This housing links a robot's roll reducer to its bend reducer and encloses the bevel gears between them. Origin: wrist centre; y forward, x along the bend axis.

- Roll reducer: face at y = −301, 180 mm pilot, eight M10 on 144 mm, 6 mm dowel 72 mm above the axis.
- Bend reducer: face at x = −66, 100 mm pilot, eight M10 on 134 mm, 6 mm dowel 67 mm below.
- Sleeve: face at x = 58, 60 mm nose 20 mm long, four M5 on 73 mm.
- Gear cartridge, from behind: 120 mm flange seated at y = −287, six M5 on 108 mm; 92 mm body to −246, 90 mm nose to −44.
- A fork swings round the front; stay within 85 mm of the bend axis there.
- Setting gauge: a 6 mm reamed hole, 8 mm deep, in the rim at each reducer: at y = −286 on the +x side, and at x = −46 underneath.
- 200 kg acts 400 mm ahead of the centre.
- Grease inside, changed in service. Low mass counts. 100 a year.

Two hollow cylinders crossing at right angles, wanted light and about a hundred times a year: that is a cored sand casting in A356, heat-treated, with 3 mm of stock on its faces.

The neck tapers from 130 to about 116 mm. Its thinnest wall is 10 mm, where the core is relieved to 96 mm between the cartridge's two fits. There the load gives 1.96 kN × 0.5 m = 1 kNm, or about 12 MPa, which leaves plenty for emergency stops. The relief means only two short lands are bored to size.

Each reducer is centred by its pilot alone. The dowels stand in slots that point at the axis, so they fix the angle without fighting the pilot. The cartridge's flange sits in a recess, clear of the roll reducer.

The bend reducer's eight M10 holes are 24 mm deep with 21 mm of thread, cut with a bottoming tap. At 27.5 mm, the depth of the roll reducer's, the two that lie nearest the neck would break 1 mm into the bore for the cartridge's nose. At 24 mm they leave 2 mm of wall, and the screws reach only 20 mm in.

Two faced bosses, one above and one in front, take M12×1.5 plugs as grease inlet and outlet.

The part in build123d (millimetres):

```python
"""Wrist body."""

import math
from collections import namedtuple
from functools import cache
from build123d import *

FOREARM_L = 1225
STOCK = 3
SLIP = 0.06
DOWEL_FLOAT = 2  # a dowel's room along its slot
LEAD_IN = 1
PITCH = {3: 0.5, 4: 0.7, 5: 0.8, 6: 1, 8: 1.25, 10: 1.5, 12: 1.75, 16: 2, 20: 2.5}
TAP_DRILL = {3: 2.5, 4: 3.3, 5: 4.2, 6: 5, 8: 6.8, 10: 8.5, 12: 10.2, 16: 14, 20: 17.5}
ADD = Mode.ADD
CUT = Mode.SUBTRACT
Holes = namedtuple("Holes", "plane at d depth tap sink cone ream fine", defaults=(0, None, 0, False, 0))
Slot = namedtuple("Slot", "plane w length depth")  # along the plane's y


def up(x=0, y=0, z=0):
    return Plane((x, y, z), x_dir=(1, 0, 0), z_dir=(0, 0, 1))


def right(x=0, y=0, z=0):
    return Plane((x, y, z), x_dir=(0, 1, 0), z_dir=(1, 0, 0))


def left(x=0, y=0, z=0):
    return Plane((x, y, z), x_dir=(0, -1, 0), z_dir=(-1, 0, 0))


def front(x=0, y=0, z=0):
    return Plane((x, y, z), x_dir=(-1, 0, 0), z_dir=(0, 1, 0))


def rear(x=0, y=0, z=0):
    return Plane((x, y, z), x_dir=(1, 0, 0), z_dir=(0, -1, 0))


def polar(r, angle):
    return r * math.cos(math.radians(angle)), r * math.sin(math.radians(angle))


def circle_of(count, d, start=0):
    return [polar(d / 2, start + 360 * k / count) for k in range(count)]


def outline(plane, corners):
    """A closed outline; a third number rounds that corner."""
    face = Face(Wire.make_polygon([c[:2] for c in corners]))
    for x, y, r in (c for c in corners if len(c) > 2):
        face = face.fillet_2d(r, [face.vertices().sort_by_distance((x, y, 0))[0]])
    return plane * (face if face.normal_at().Z > 0 else -face)


def belt(plane, wheels):
    """The outline of a belt round circles (x, y, r), listed anticlockwise."""
    runs = []
    for (x0, y0, r0), (x1, y1, r1) in zip(wheels, wheels[1:] + wheels[:1]):
        side = math.degrees(math.atan2(y1 - y0, x1 - x0) - math.acos((r0 - r1) / math.hypot(x1 - x0, y1 - y0)))
        runs.append((Vector(x0, y0) + Vector(polar(r0, side)), Vector(x1, y1) + Vector(polar(r1, side))))
    edges = []
    for (a, b), (c, _) in zip(runs, runs[1:] + runs[:1]):
        edges += [Edge.make_line(a, b), Edge.make_tangent_arc(b, b - a, c)]
    return plane * Face(Wire(edges))


def turned(corners, plane=Plane.XY, mode=ADD):
    """Revolves corners (diameter, z[, radius]) about the plane's z."""
    meridian = Plane(plane.origin, x_dir=plane.x_dir, z_dir=-plane.y_dir)
    revolve(outline(meridian, [(d / 2, *rest) for d, *rest in corners]), Axis(plane.origin, plane.z_dir), mode=mode)


def rod(d, z0, z1, plane=Plane.XY, mode=ADD, draft=0):
    """A cylinder along the plane's z; with draft it narrows from z0 to z1."""
    turned([(0, z0), (d, z0), (d - 2 * abs(z1 - z0) * math.tan(math.radians(draft)), z1), (0, z1)], plane, mode)


def face_off(plane, d):
    rod(d, 0, 3 * STOCK, plane, CUT)


def bore(plane, d, depth):
    """A seat with its lead-in."""
    turned([(0, 0), (d + 2 * LEAD_IN, 0), (d, -LEAD_IN), (d, -depth), (0, -depth)], plane, CUT)


def tapped(plane, at, size, depth):
    return Holes(plane, at, size, depth + 3 * PITCH[size], tap=depth)


def plug_holes(plane, at, wall):
    """M12x1.5, for grease plugs."""
    return Holes(plane, at, 12, wall + 9, tap=wall + 3.5 if wall < 30 else 18, fine=1.5)


def zero_hole(axis, r, angle, z):
    """Each joint has one on both of its links. They lie side by side at the joint's zero, where they take the two pins of the setting gauge."""
    mouth, centre = axis.from_local_coords((*polar(r, angle), z)), axis.from_local_coords((0, 0, z))
    return reamed(Plane(mouth, x_dir=axis.z_dir, z_dir=mouth - centre), [(0, 0)], 6, 8)


def tap_drill(h):
    return h.d - h.fine if h.fine else TAP_DRILL[h.d]


def reamed(plane, at, d, depth):
    return Holes(plane, at, d, depth, ream=True)


def drill(*groups):
    tools = []
    for h in groups:
        core = tap_drill(h) if h.tap else h.d
        wide = h.sink[0] if h.sink else h.d
        mouth = [(h.cone, STOCK), (h.cone, 0), (wide, (wide - h.cone) / 2)] if h.cone else [(wide, STOCK)]
        if h.sink:
            mouth += [(wide, -h.sink[1]), (h.d, -h.sink[1])]
        thread = [(h.d, -h.tap), (core, -h.tap)] if h.tap else []
        corners = [(0, STOCK), *mouth, *thread, (core, -h.depth), (0, -h.depth - 0.3 * core)]
        tool = Solid.revolve(outline(Plane.XZ, [(d / 2, z) for d, z in corners]), 360, Axis.Z)
        tools += [place * tool for place in seats(h, sunk=False)]
    if tools:
        add(tools, mode=CUT)


def seats(holes, frame=Location(), lift=0, sunk=True):
    """Where the heads of the screws in these holes bear."""
    z = lift - (holes.sink[1] if holes.sink and sunk else 0)
    return [frame * holes.plane.location * Pos(x, y, z) for x, y in holes.at]


def key_outline(plane, w, length):
    return belt(plane, [(0, (w - length) / 2, w / 2), (0, (length - w) / 2, w / 2)])


def mill_slots(*slots):
    for slot in slots:
        extrude(key_outline(slot.plane, slot.w, slot.length), -slot.depth, mode=CUT)


Reducer = namedtuple("Reducer", "spigot depth flange thick carrier back nose core screws circle size sunk ratio")
J4_REDUCER = Reducer(204, 30, 250, 50, 180, -34, 56, 84, 12, 228, 10, 11, 81)
WRIST_DOWEL = (6, 16)


def dowel_slot(plane, dowel):
    """Takes a dowel's free end. It points at the joint's axis, so the pilot alone centres the link and the dowel only clocks it."""
    return Slot(plane, dowel[0] + SLIP, dowel[0] + 2 * DOWEL_FLOAT, dowel[1] / 2 + 1)


FOREARM_END = 868
J4_OUTPUT = FOREARM_END + J4_REDUCER.nose - FOREARM_L
BODY_BACK, BODY_FLANGE, BODY_LEFT, BODY_RIGHT = J4_OUTPUT - 5, 202, -66, 58
CARTRIDGE_D, CARTRIDGE_NOSE, CARTRIDGE_FLANGE, SLEEVE_D, J5_PILOT = 92, 90, (120, 8), 60, 100
CARTRIDGE_SEAT, CARTRIDGE_SCREWS, REAR_LAND_END, NOSE_LAND = J4_OUTPUT + 14, circle_of(6, 108), -246, (-84, -42)
J4_DOWEL, J5_DOWEL = 72, -67  # above J4's axis, and below J5's
WRIST_BOLTS, J5_BOLTS, SLEEVE_SCREWS = circle_of(8, 144, 22.5), circle_of(8, 134, 22.5), circle_of(4, 73, 45)
# J5's holes are shallower, to leave 2 mm of wall to the bore for the cartridge's nose
WRIST_BODY_HOLES = [tapped(rear(y=J4_OUTPUT), WRIST_BOLTS, 10, 23), tapped(left(BODY_LEFT), J5_BOLTS, 10, 21)._replace(depth=24), tapped(right(BODY_RIGHT), SLEEVE_SCREWS, 5, 11),
                    tapped(rear(y=CARTRIDGE_SEAT), CARTRIDGE_SCREWS, 5, 14)]
WRIST_PLUGS = [plug_holes(seat, [(0, 0)], 20) for seat in (up(12, 0, 67), front(12, 67, 0))]  # inlet and outlet of J5 and the bevels
PLUG_BOSS = 28
WRIST_SLOTS = [dowel_slot(seat, WRIST_DOWEL) for seat in (rear(0, J4_OUTPUT, J4_DOWEL), left(BODY_LEFT, 0, J5_DOWEL))]
WRIST_PINS = [zero_hole(front(), BODY_FLANGE / 2, 180, BODY_BACK + 20), zero_hole(right(), 80, -90, BODY_LEFT + 20)]


@cache
def wrist_body_pattern():
    with BuildPart() as part:
        turned([(0, BODY_BACK - STOCK), (BODY_FLANGE, BODY_BACK - STOCK), (BODY_FLANGE, -268, 6), (130, -258, 16), (116, -90), (116, 0), (0, 0)], front())
        turned([(0, BODY_LEFT - STOCK), (160, BODY_LEFT - STOCK), (160, -32, 8), (130, -10, 20), (126, BODY_RIGHT + STOCK, 6), (0, BODY_RIGHT + STOCK)], right())
        for plug in WRIST_PLUGS:
            rod(PLUG_BOSS, -10, STOCK, plug.plane, draft=12)
    return part.part


@cache
def wrist_body_core():
    with BuildPart() as part:
        turned([(0, BODY_BACK - STOCK), (CARTRIDGE_D - 4, BODY_BACK - STOCK), (CARTRIDGE_D - 4, REAR_LAND_END - 4), (96, REAR_LAND_END + 4),
                (96, NOSE_LAND[0] - 14), (CARTRIDGE_NOSE - 4, NOSE_LAND[0] + 6), (CARTRIDGE_NOSE - 4, -24, 6), (0, -24)], front())
        turned([(0, BODY_LEFT - STOCK), (J5_PILOT - 5, BODY_LEFT - STOCK), (J5_PILOT - 5, 38, 8), (SLEEVE_D - 4, 38), (SLEEVE_D - 4, BODY_RIGHT + STOCK), (0, BODY_RIGHT + STOCK)], right())
    return part.part


with BuildPart() as part:
    add(wrist_body_pattern())
    add(wrist_body_core(), mode=CUT)
    face_off(rear(y=BODY_BACK), BODY_FLANGE + 10)
    bore(rear(y=BODY_BACK), J4_REDUCER.carrier, J4_OUTPUT - BODY_BACK)
    bore(rear(y=J4_OUTPUT), CARTRIDGE_FLANGE[0] + 1, CARTRIDGE_SEAT - J4_OUTPUT)
    bore(rear(y=CARTRIDGE_SEAT), CARTRIDGE_D, REAR_LAND_END + 2 - CARTRIDGE_SEAT)
    rod(CARTRIDGE_NOSE, REAR_LAND_END, NOSE_LAND[1], front(), CUT)
    face_off(left(BODY_LEFT), 170)
    bore(left(BODY_LEFT), J5_PILOT, 8)
    face_off(right(BODY_RIGHT), 136)
    bore(right(BODY_RIGHT), SLEEVE_D, 22)
    for plug in WRIST_PLUGS:
        face_off(plug.plane, PLUG_BOSS)
    mill_slots(*WRIST_SLOTS)
    drill(*WRIST_BODY_HOLES, *WRIST_PLUGS, *WRIST_PINS)

result = part.part
```
